- Carries a cart's side panel by its top edge, and closes the gap between panel and frame.
- Datum: the panel's inner face, and its mid-length.
- Panel: flat steel sheet, 1,680 long, about 15 kg. Our press brake is too short to fold an edge on it.
- Frame: four steel lugs with M6 threads, 29.5 inboard of the datum face, at ±240 and ±720. Their tops lie 2.5 below the panel's top edge.
- The lugs are welded on, so their places vary by up to 1 mm.
- A frame rail stands 57.5 inboard of the datum face.
- The end covers' flanges begin 784 either side of mid-length.
- The panel comes off for service, with screws reached from above.
- 80 a year.

Since the panel can't have a folded edge, this strip is that edge: a flat bar of sheet, welded along the panel's inside. In 2.5 mm DC01 it rests on the lugs with its top flush with the panel's.

It is 53.5 wide, which leaves 4 to the frame rail, and 1,567 long, which leaves a seam of 0.5 to each end cover.

The four holes are 8 mm for M6 screws. That gives 1 mm of shift each way to take up the welded lugs, and a flanged screw head covers the hole. Each screw carries about 40 N, so strength decides nothing here.

It is laser-cut and powder coated together with the panel, so the colour matches.

CAD program (CadQuery, mm):

```python
"""Top strip. The side panel's top flange is welded on, as the brake is shorter than the panel.

The origin is at mid-length, on the line of the screw holes and on the strip's underside. The panel's inner face is at y = 29.5."""

import cadquery as cq

ROOMY = {5: 7, 6: 8}  # under flanged heads, so that sheet can be set 1 mm each way on the welded frame

SHEET = 2.5
HALF_L, HALF_W = 840, 590
INNER_W = HALF_W - SHEET
SEAM = 0.5
TOP_FLANGE = 56
RAIL_W = 60
RAIL_Y = 500
LUG_HOLE = 28
SIDE_LUGS = (-720, -240, 240, 720)
SIDE_SCREW_Y = RAIL_Y + RAIL_W / 2 + LUG_HOLE


def along(xs):
    return [(x, 0) for x in xs]


result = (
    cq.Workplane("XY", origin=(0, HALF_W - TOP_FLANGE - SIDE_SCREW_Y, 0))
    .box(2 * (HALF_L - TOP_FLANGE - SEAM), INNER_W - (HALF_W - TOP_FLANGE), SHEET, centered=(True, False, False))
    .faces(">Z")
    .workplane(origin=(0, 0, SHEET))
    .pushPoints(along(SIDE_LUGS))
    .hole(ROOMY[6])
)
```
